A robot's lift carriage is bolted to the blocks of two profile rails. The shaft that it carries is guided elsewhere, so when all is assembled the gap between carriage and block differs from robot to robot: anything from 1.6 to 2.4 mm. The screws must not pull it closed, or the lift will bind.

Fill that gap to within 0.02 mm, after it has been gauged. The block's steel face is 44 mm wide and 65 mm high; the carriage, centred on it, is only 60 mm high. Four M5 screws cross the gap on 32 mm by 50 mm, centred on that face; they are fitted after your piece, which slides in from the side.

The joint is always clamped and sees oil mist but no water. Each robot has two such gaps, so we need 600 pieces a year.

A stack of thin foils would fill the gap, but it is springy and easily mixed up. I use one solid plate per block, ground to its own gap.

It is cut by laser from DC01 steel sheet, thicker than the largest gap, and ground on both faces. Grinding gives the 0.02 mm and makes the faces parallel, which sheet alone is not. The nominal thickness is 2 mm, the middle of the range.

At 42 × 64 mm it covers nearly the whole steel face, so the clamping force spreads and the block is not bent. It stays 1 mm inside the face's sides, and nothing sticks out past the block. Past the carriage it stands out 2 mm above and below, which does no harm, as the block reaches farther there. The corners have a 2 mm radius so that it slides in easily. Four 5.5 mm holes give the M5 screws 0.5 mm of play; they only pass through and do not locate it.

The part in build123d (millimetres):

```python
"""Block shim."""

import math
from dataclasses import dataclass
from build123d import *

LEAD_IN = 0.5
PITCH = {3: 0.5, 4: 0.7, 5: 0.8, 6: 1, 8: 1.25, 10: 1.5, 12: 1.75}
CLEAR = {3: 3.4, 4: 4.5, 5: 5.5, 6: 6.6, 8: 9, 10: 11}
COUNTERBORE = {4: 8, 5: 10, 6: 11, 8: 14, 10: 18}
RUNNER_PITCH = (32, 50)
SHIM = (42, 64, 2)  # between carriage and block; ground to the gap of each robot, 1.6 to 2.4


def corners(x, y, at=(0, 0)):
    return [(at[0] + i * x, at[1] + j * y) for i in (-1, 1) for j in (-1, 1)]


def facing(point, way):
    """A place on a face, its z pointing out of the metal."""
    return Plane(origin=point, z_dir=way).location


def above(z, points=((0, 0),)):
    return [facing((x, y, z), (0, 0, 1)) for x, y in points]


@dataclass(frozen=True)
class Holes:
    """Like holes. kind: drill, tap, ream, spot (a flat floor), recess (milled) or seat (H7, with a lead-in).
    head: a counterbore's diameter and depth, or a countersink's diameter alone."""
    kind: str
    d: float
    depth: float
    places: list
    through: bool = False
    head: tuple = ()
    fine: float = 0

    @property
    def pitch(self):
        return self.fine or PITCH[self.d]

    @property
    def drilled(self):
        """Diameter and depth of the drill that goes ahead."""
        if self.kind == "tap":
            return round(self.d - self.pitch + 0.01, 1), self.depth + 3 * self.pitch
        return (self.d - 0.15, self.depth + 1.5) if self.kind == "ream" else (self.d, self.depth)

    def seats(self, lift=0):
        """Where the heads of the screws bear."""
        return [place * Pos(0, 0, lift - (self.head[1] if len(self.head) == 2 else 0)) for place in self.places]

    def profile(self):
        r, end = self.d / 2, -self.depth - (1 if self.through else 0)
        if len(self.head) == 2:
            mouth = [(self.head[0] / 2, 2), (self.head[0] / 2, -self.head[1]), (r, -self.head[1])]
        elif self.head or self.kind == "seat":
            wide = self.head[0] / 2 if self.head else r + LEAD_IN
            mouth = [(wide, 0), (r, r - wide)]
        else:
            mouth = [(r, 2)]
        floor = [(r, end), (0, end)]
        if self.kind in ("drill", "tap", "ream") and not self.through:
            core, deep = self.drilled[0] / 2, -self.drilled[1]
            floor = [(r, end)] + ([(core, end), (core, deep)] if core < r else []) + [(0, deep - core * math.tan(math.radians(20)))]
        return [(0, mouth[0][1])] + mouth + floor


def screw_holes(size, depth, places, sunk=0):
    return Holes("drill", CLEAR[size], depth, places, True, (COUNTERBORE[size], sunk) if sunk else ())


def outline(points, plane=Plane.XZ):
    """A closed half section or profile, to revolve or extrude."""
    return Face(Wire.make_polygon([plane.from_local_coords(point) for point in points]))


def cut_holes(*groups):
    for holes in groups:
        cutter = Solid.revolve(outline(holes.profile()), 360, Axis.Z)
        add([cutter.moved(place) for place in holes.places], mode=Mode.SUBTRACT)


RUNNER_BOLTS = corners(RUNNER_PITCH[0] / 2, RUNNER_PITCH[1] / 2)

with BuildPart() as shim:
    with BuildSketch():
        RectangleRounded(*SHIM[:2], 2)
    extrude(amount=SHIM[2])
    cut_holes(screw_holes(5, SHIM[2], above(SHIM[2], RUNNER_BOLTS)))

result = shim.part
```
